A desktop robot arm turns on a 50 × 66 × 8 four-point bearing, and this part holds the bearing's outer ring down on a fixed seat. Measured from the seat's top face, the outer ring stands 6 mm high and is open to 60.4 mm, six M3 screws come up 6.5 mm on a 72 mm circle, a 3 mm dowel stands 3 mm out at 30° on that circle, and the turntable passes overhead at 9.5 mm. A 54 mm spindle turns in the middle. If a student blocks the tool, the arm tries to tip with about 19 N m; we need 400 a year, for dry classrooms.

Tipping loads the screws first: 19 N m on six screws at 36 mm radius pulls the worst one with 19 / (3 × 0.036) = 176 N. M3 threads cut straight into aluminium hold that, so the ring is turned from 6061 and needs no nuts.

The pocket is 66.01 mm wide but only 5.8 mm deep, while the bearing stands 6 mm proud. The ring therefore stops 0.2 mm above the seat, and the screws squeeze the bearing instead of closing a joint beside it. A 2.5 mm lip with a 62.4 mm bore presses on the outer ring alone and leaves the spindle free.

An outside of 78 mm gives a 6 mm wall for the threads, which take 6.3 mm of each screw. The height of 8.3 mm leaves 1 mm under the turntable. The dowel's hole is 3.1 mm, as it only sets the angle.

The model, in build123d:

```python
"""Waist ring, the way up it is fitted; z = 0 is its underside, 0.2 mm above the seat's top face."""

import math
from build123d import *

def polar(length, angle, origin=(0, 0)):
    return origin[0] + length * math.cos(math.radians(angle)), origin[1] + length * math.sin(math.radians(angle))


def circle_of(diameter, count, first=0):
    return [polar(diameter / 2, first + k * 360 / count) for k in range(count)]


EDGE = 0.3  # edge break and lead-in
SLIDE = 0.01  # play of a bearing ring that is pushed home by hand
M3 = 3
DOWEL_CLEAR = 3.1
SLEW_OD = 66
SLEW_WIDTH = 8
NIP = 0.2  # the ring stands this far off the seat, so that its screws, at 0.3 N m, squeeze the bearing's outer ring
SEAT_DEPTH = 2
RING_OD, RING_T, RING_LIP = 78, 8.3, 62.4  # the lip touches the outer ring only
HOUSING_BORE, RING_DEPTH = SLEW_OD + SLIDE, SLEW_WIDTH - SEAT_DEPTH - NIP
RING_CIRCLE = 72
RING_SCREWS = circle_of(RING_CIRCLE, 6)
RING_DOWEL = polar(RING_CIRCLE / 2, 30)
UP = (Align.CENTER, Align.CENTER, Align.MIN)


def underside(z=0):
    """Turns a hole over, so that it enters from below."""
    return Location((0, 0, z), (180, 0, 0))


with BuildPart() as ring:
    Cylinder(RING_OD / 2, RING_T, align=UP)
    with Locations(underside()):
        CounterBoreHole(RING_LIP / 2, HOUSING_BORE / 2, RING_DEPTH)
    chamfer(ring.edges().group_by(Axis.Z)[0], EDGE)
    with Locations(*RING_SCREWS):
        Hole(M3 / 2)
    with Locations(Pos(*RING_DOWEL) * underside()):
        CounterSinkHole(DOWEL_CLEAR / 2, DOWEL_CLEAR / 2 + EDGE, counter_sink_angle=90)

result = ring.part
```
